- Column of a travelling lift, welded to a 400 x 380 mm foot; cables rise inside. 30 a year, indoors.
- Datum: foot centre, top surface; x sideways, y backward, z up. Cap at z 2148.
- Front (x, z): 40 mm wide rail pads at x ±110, 26 M8 each, pitch 80 about z 1076.5; rack pad at x 53, 16 M8, pitch 125 about 1131.5; Ø18 hole for the M16 service screw at (0, 1848.5).
- Left (y, z): pump shelf M8 at ±62, z 201.5 and 406.5; Ø50 (0, 356.5); sensors at z 449.5 and 2126.5, M6 at y -75 and -53, Ø16 at -25.
- Right: Ø50 at (18, 1536.5), (18, 2070.5); M6 at y 67, z 1196.5, 1327.5, 1458.5.
- Back (x, z): Ø50 (50, 206.5); M5 (35, 286.5), (85, 1526.5); M16 (-90, 976.5).
- Forward moment 1.8 kN·m, 4.5 at a buffer; static bend below 1 mm.

Cables must rise inside and four faces carry equipment, so the column is a rectangular steel tube, sawn from stock and drilled in a jig.

The rail pads span 220 + 40 = 260 mm. A tube 300 mm wide with 16 mm corner radii has 268 mm of flat, just enough. At 200 mm deep, its sides are flat to ±84 mm, which takes the sensor screws at -75 mm.

Stiffness is ample: with an 8 mm wall and rounded corners I is 5.1 x 10⁷ mm⁴. Under 1.8 kN·m a 2 m length bends M·L²/2EI = 0.34 mm. At a buffer stop the stress is only 4.5 x 10⁶ / 5.1 x 10⁵ = 8.8 MPa.

The wall is 8 mm for the threads. The pump shelf hangs on M8 screws in the bare wall, and 8 mm gives them six turns where 5 mm would give four. The rail and rack holes are tapped through pad and wall together after welding.

The part in CadQuery (millimetres):

```python
"""Mast tube."""

import cadquery as cq

SIDES = (-1, 1)
RAIL_PITCH = 80
GUIDE_H = 45
PAD_T = 11.5
MODULE = 3
TEETH = 32
MAST_RACK = (2, 1000)
PINION_R = MODULE * TEETH / 2
RACK_W = 30
RACK_SCREW_PITCH = 125
LEDGE_W = 20
RACK_SCREW_LINE = RACK_W - MODULE - LEDGE_W / 2  # behind the pitch line
TRACK_Y = 1125
TRIP = 2  # the limit switches of both axes open this far past the range
FOOT_T = 25
BEAM_H = 200
BEAM_TOP = FOOT_T + BEAM_H
TRACK_RAIL_Z = BEAM_TOP + PAD_T
SENSOR_WAY = 16
SENSOR_WAY_Y = -25
SADDLE_T = 20
SADDLE_Z = TRACK_RAIL_Z + GUIDE_H
SADDLE_TOP = SADDLE_Z + SADDLE_T
CHAIN_H = 35
CHAIN_R = 80
MAST_CHAIN_FRONT = 975
MAST_CHAIN_BACK = MAST_CHAIN_FRONT + 2 * CHAIN_R + CHAIN_H
CHAIN_PLATE_Z = 1490
CHAIN_PLATE_SCREWS = (30, 161, 292)
CHAIN_PLATE_SCREW_Y = 22
MAST_W, MAST_D, MAST_WALL, MAST_L = 300, 200, 8, 2148
BASE_T = 22
MAST_Z = SADDLE_TOP + BASE_T
MAST_PORT_D, MAST_PORT_Y, MAST_PORTS_Z = 50, 18, (1860, 2394)
PUMP_PORT_Z, MOTOR_PORT_X, MOTOR_PORT_Z = 680, 50, 530
MAST_RAIL_L, MAST_RAIL_Z, MAST_GAUGE = 2120, 1400, 220
MAST_RACK_Z = 1455
LIFT_SENSOR_Y = 1020
LIFT_SENSOR_HOLES = (30, 52)
LIFT = (-1640, 5)  # down to the last sheet on the pallet
LOCK_AT, LOCK_HOLE, LOCK_STOW = (0, 172), 18, (-90, 1300)  # for service an M16 screw pins the raised carriage to the mast
MAST_EARTHS = [(MOTOR_PORT_X - 15, 610), (85, 1850)]
SHELF_SPAN = 124
SHELF_SCREWS_Z = (525, 730)
CARRIAGE_Z = 2000
LIFT_DRIVE = (-12, 368)
MAST_PITCH_X = LIFT_DRIVE[0] + PINION_R
FLAG_Z = 410
FLAG_FINGER = (5, 33)
LIFT_SENSORS_Z = [CARRIAGE_Z + FLAG_Z + edge + end + s * TRIP for s, edge, end in zip(SIDES, FLAG_FINGER, LIFT)]


def row(count, pitch, middle=0):
    return [middle + (k - (count - 1) / 2) * pitch for k in range(count)]


def rail_holes(length):
    return row(length // RAIL_PITCH, RAIL_PITCH)


def rack_holes(count, length):
    return row(count * length // RACK_SCREW_PITCH, RACK_SCREW_PITCH)


def drill(body, wall, points, d):
    return body.cut(cq.Workplane(wall).pushPoints(points).circle(d / 2).extrude(MAST_WALL))


# one plane per wall, its height measured from the floor
side = MAST_W / 2
right = cq.Plane.named("YZ", (side - MAST_WALL, 0, -MAST_Z))
left = cq.Plane.named("YZ", (-side, 0, -MAST_Z))
back = cq.Plane.named("XZ", (0, MAST_D / 2, -MAST_Z))
front = cq.Plane.named("XZ", (0, -MAST_D / 2 + MAST_WALL, -MAST_Z))

bore = (
    cq.Workplane("XY")
    .rect(MAST_W - 2 * MAST_WALL, MAST_D - 2 * MAST_WALL)
    .extrude(MAST_L)
    .edges("|Z")
    .fillet(MAST_WALL)
)
tube = cq.Workplane("XY").rect(MAST_W, MAST_D).extrude(MAST_L).edges("|Z").fillet(2 * MAST_WALL).cut(bore)

tube = drill(tube, right, [(MAST_PORT_Y, z) for z in MAST_PORTS_Z], MAST_PORT_D)
tube = drill(tube, left, [(0, PUMP_PORT_Z)], MAST_PORT_D)
tube = drill(tube, back, [(MOTOR_PORT_X, MOTOR_PORT_Z)], MAST_PORT_D)
tube = drill(tube, right, [(MAST_CHAIN_BACK + CHAIN_PLATE_SCREW_Y - TRACK_Y, CHAIN_PLATE_Z + z) for z in CHAIN_PLATE_SCREWS], 6)
tube = drill(tube, left, [(LIFT_SENSOR_Y + y - TRACK_Y, z) for y in LIFT_SENSOR_HOLES for z in LIFT_SENSORS_Z], 6)
tube = drill(tube, left, [(SENSOR_WAY_Y, z) for z in LIFT_SENSORS_Z], SENSOR_WAY)
tube = drill(tube, left, [(y, z) for y in row(2, SHELF_SPAN) for z in SHELF_SCREWS_Z], 8)
tube = drill(tube, back, MAST_EARTHS, 5)
tube = drill(tube, front, [(LOCK_AT[0], CARRIAGE_Z + LOCK_AT[1])], LOCK_HOLE)
tube = drill(tube, back, [LOCK_STOW], 16)
pads = [(x, MAST_RAIL_Z + z) for x in row(2, MAST_GAUGE) for z in rail_holes(MAST_RAIL_L)] + [(MAST_PITCH_X + RACK_SCREW_LINE, MAST_RACK_Z + z) for z in rack_holes(*MAST_RACK)]
tube = drill(tube, front, pads, 8)  # tapped through the pads after welding

result = tube
```
